- Spring that holds a toy robot's arm in steps at the shoulder, and clicks over when a child turns the arm.
- Datum: the shoulder's axis. On it turns a nylon wheel, 7.4 mm wide, with 24 round lobes: 1.9 mm across, on a radius of 6.55, tips at 7.5.
- Mounting: a flat seat facing forward, 7.9 mm ahead of the axis, 4 mm high and centred 19 mm below the axis, with a hole for one 2 mm screw. The spring lies on the front of the seat and acts rearward on the wheel.
- The arm with its accessory needs 0.008 N m to stay up. The wheel gives way by about 0.2 mm before its hub bears.
- The spring stays loaded for years, indoors.
- 200,000 a year.

The spring is loaded all its life, so lasting strain decides. Acetal creeps little for a plastic, and a moulded leaf has its nose and its locating heel built in, which a steel strip would need bends for.

The leaf is 7 mm wide and 2.1 thick, and free over 17 mm. That gives about 8.9 N/mm. The nose, rounded to 0.45 mm, is placed so that the leaf is bent about 0.6 mm when it rests between two lobes: 5.6 N and 0.7 % strain. Once the hub's play is taken up, 0.4 mm and 3.8 N remain, which hold 3.8 × 0.77 × 7.6 = 22 N mm on those flanks, before friction. The need is 8. Passing a lobe bends it about 1 mm, or 1.1 %, but only for a moment.

Creep sets the thickness. After years under load acetal keeps only some 45 % of its stiffness, and 22 × 0.45 = 10 N mm remain, 2 more than the need. A leaf 1.8 mm thick would hold 14 N mm when new, but only 14 × 0.45 = 6 after years: 2 short of the need, unless friction made them up.

One screw alone would let the leaf swing sideways. A heel, 1.2 mm deep, hooks under the seat and stops that.

The model, in build123d:

```python
"""Detent leaf. The origin is the middle of the screw's hole, on the face that lies on the seat: 19 mm below the shoulder's axis and 7.9 mm ahead of it. y points up, z forward, away from the wheel."""

import math
from build123d import *

DRAFT = 0.7  # degrees on bosses and ribs
GAP = 0.15  # between mouldings
SMALL = 2.0
SHOULDER_Z = 62
LEAF_WIDE = 7
LEAF_T = 2.1  # still holds the arm when creep has taken half its stiffness
LEAF_ROOT_Z = 43
LEAF_SEAT = 4
LEAF_NOSE = 1.45
AXES = {"x": Vector(1, 0, 0), "y": Vector(0, 1, 0), "z": Vector(0, 0, 1)}


def spot(axis, s, u, v):
    return Vector({"x": (s, u, v), "y": (u, s, v), "z": (u, v, s)}[axis])


def slope(length, draft=DRAFT):
    return abs(length) * math.tan(math.radians(draft))


def box(xs, ys, zs):
    return Solid.make_box(*(abs(b - a) for a, b in (xs, ys, zs)), Plane((min(xs), min(ys), min(zs))))


def corners(axis, s, points, grow=0.0):
    """A closed outline through corners (u, v) or (u, v, radius), moved outward by grow."""
    flat = [Vector(p[0], p[1]) for p in points]
    turn = math.copysign(1, sum(a.cross(b).Z for a, b in zip(flat, flat[1:] + flat[:1])))
    place = lambda p: spot(axis, s, p.X, p.Y)
    ends, edges = [], []
    for k, p in enumerate(flat):
        a, b = (p - flat[k - 1]).normalized(), (flat[(k + 1) % len(flat)] - p).normalized()
        p = p + Vector(a.Y + b.Y, -a.X - b.X) * (turn * grow / (1 + a.dot(b)))
        if len(points[k]) > 2:
            r, half = max(points[k][2] + grow * math.copysign(1, turn * a.cross(b).Z), 0.3), math.acos(a.dot(b)) / 2
            ends.append((p - a * (r * math.tan(half)), p + (b - a).normalized() * (r / math.cos(half) - r), p + b * (r * math.tan(half))))
        else:
            ends.append((p,))
    for here, ahead in zip(ends, ends[1:] + ends[:1]):
        edges += [Edge.make_three_point_arc(*map(place, here))] if len(here) > 1 else []
        edges.append(Edge.make_line(place(here[-1]), place(ahead[0])))
    return Wire(edges)


def prism(axis, points, start, end, grow=0.0, draft=0.0, outline=corners):
    """An outline at start, drawn out to end; it widens on the way by the draft."""
    first = outline(axis, start, points, grow)
    if not draft:
        return Solid.extrude(Face(first), AXES[axis] * (end - start))
    return Solid.make_loft([first, outline(axis, end, points, grow + slope(end - start, draft))], ruled=True)


def around(middle, size):
    return middle - size / 2, middle + size / 2


reach, heel = SHOULDER_Z - LEAF_ROOT_Z, -LEAF_SEAT / 2 - GAP
with BuildPart() as leaf:
    add(box(around(0, LEAF_WIDE), (heel - 1.1, reach + 2), (0, LEAF_T)))
    Hole(SMALL / 2 + 0.1)
    add(box(around(0, LEAF_WIDE), (heel - 1.1, heel), (-1.2, 0)))  # heel under its seat, against turning
    add(prism("x", [(reach - 1.25, 0), (reach, -LEAF_NOSE - 0.3, 0.45), (reach + 1.25, 0)], -LEAF_WIDE / 2, LEAF_WIDE / 2))  # nose

result = leaf.part
```
